One end of a torsion spring must be anchored to a swinging bracket, and its coil kept centred, round a 6 mm shaft that turns inside. Measured outward from the joint's middle, the bracket has an octagonal socket, 10.2 mm across flats with 1.3 mm corner radii, from 17.5 to 21.8, and a fixed sleeve that carries the coil's other half ends at 7.4. The flat wire is 2.8 mm radially by 1.1 mm, coiled at a mean radius of 8.75 mm as fitted; its last turn lies at 16.5 and bends on a 3.2 mm radius into a hook that points at the shaft and stops 3.4 mm from its centre, and fully wound the coil closes to 14.1 mm inside. The torque reaches 2.1 N m, springs of either hand are used, and the shop needs 30 pieces a year.

The piece is a slotted sleeve with an octagonal spigot, turned and milled from 7075-T6. The sleeve is 13.8 mm across, so the wound coil, when centred, keeps 0.15 mm all round. It begins at 7.7, clear of the fixed sleeve by 0.3 mm. A 6.5 mm bore clears the turning shaft.

The hook drops into a 2.9 mm slot that is open at the sleeve's end, so the spring slides on along the axle. The slot's mouth is rounded to both sides to follow the hook's bend, and one piece serves both hands.

The hook lies right against the spigot's shoulder, so the torque passes almost straight into the full octagon, at about 12 MPa of shear, and the slotted sleeve carries only the hook's side pull: 2.1 N m at 4.5 mm from the centre is about 470 N, with which the coil leans on the sleeve. Even at the sleeve's free end, 9.4 mm from the shoulder, that would bend the octagon to only about 52 MPa, a tenth of the alloy's yield. The spigot has 0.06 mm of play across flats, and its eight positions set the preload in 45° steps.

The model, in FreeCAD:

```python
"""Spring arbor. z runs outward along the shaft from the joint's middle, and the slot faces +y. The sleeve carries the coil against the hook's pull."""

import math

import FreeCAD as App
import Part
from FreeCAD import Vector

LEAD_IN = 0.3
BOSS_FLOOR = 21.8
ANCHORS, ANCHOR_FLATS, ANCHOR_CORNER = 8, 10.2, 1.3
COIL_R = 8.75
HOOK_R = 3.2
ARBOR_D, ARBOR_BORE, ARBOR_X, ARBOR_PLAY, HOOK_SLOT = 13.8, 6.5, (7.7, 17.1), 0.06, 2.9  # the coil closes to 14.1 when fully wound


def span(pair):
    return pair[1] - pair[0]


def octagon(flats, corner, z, height):
    """An upright prism with rounded corners and a flat facing +x."""
    r = flats / 2 / math.cos(math.pi / ANCHORS)
    angles = [(2 * i + 1) * math.pi / ANCHORS for i in range(ANCHORS)]
    points = [Vector(r * math.cos(a), r * math.sin(a), z) for a in angles]
    prism = Part.Face(Part.makePolygon(points + points[:1])).extrude(Vector(0, 0, height))
    return prism.makeFillet(corner, [e for e in prism.Edges if e.BoundBox.ZLength > height / 2])


HOOK_LEAD = math.degrees(math.asin(HOOK_R / (COIL_R - HOOK_R)))       # from the coil's end to the hook, which points at the axle
HOOK_KNEE = (COIL_R - HOOK_R) * math.cos(math.radians(HOOK_LEAD))     # the hook is straight from this radius inward
SPIGOT = (ANCHOR_FLATS - ARBOR_PLAY, ANCHOR_CORNER + 0.2)

sleeve = Part.makeCylinder(ARBOR_D / 2, span(ARBOR_X), Vector(0, 0, ARBOR_X[0]))
sleeve = sleeve.makeChamfer(LEAD_IN, [e for e in sleeve.Edges if isinstance(e.Curve, Part.Circle)])

# the hook's slot, whose rounded lips suit either hand
z = ARBOR_X[0]
half = HOOK_SLOT / 2
lip = HOOK_R - half
mid_x = HOOK_R - lip * math.cos(math.radians(45))
mid_y = HOOK_KNEE + lip * math.sin(math.radians(45))
right = Part.Arc(Vector(half, HOOK_KNEE, z), Vector(mid_x, mid_y, z), Vector(HOOK_R, HOOK_KNEE + lip, z))
left = Part.Arc(Vector(-HOOK_R, HOOK_KNEE + lip, z), Vector(-mid_x, mid_y, z), Vector(-half, HOOK_KNEE, z))
slot = Part.Wire([
    Part.makeLine(Vector(-half, 0, z), Vector(half, 0, z)),
    Part.makeLine(Vector(half, 0, z), Vector(half, HOOK_KNEE, z)),
    right.toShape(),
    Part.makeLine(Vector(HOOK_R, HOOK_KNEE + lip, z), Vector(HOOK_R, ARBOR_D, z)),
    Part.makeLine(Vector(HOOK_R, ARBOR_D, z), Vector(-HOOK_R, ARBOR_D, z)),
    Part.makeLine(Vector(-HOOK_R, ARBOR_D, z), Vector(-HOOK_R, HOOK_KNEE + lip, z)),
    left.toShape(),
    Part.makeLine(Vector(-half, HOOK_KNEE, z), Vector(-half, 0, z)),
])
sleeve = sleeve.cut(Part.Face(slot).extrude(Vector(0, 0, span(ARBOR_X))))

spigot = octagon(*SPIGOT, ARBOR_X[1], BOSS_FLOOR - ARBOR_X[1])
spigot = spigot.makeChamfer(LEAD_IN, [e for e in spigot.Edges if e.BoundBox.ZMin > BOSS_FLOOR - 0.01])

arbor = sleeve.fuse(spigot).removeSplitter()
arbor = arbor.cut(Part.makeCylinder(ARBOR_BORE / 2, BOSS_FLOOR + 1)).removeSplitter()

result = arbor
Part.show(result)
```
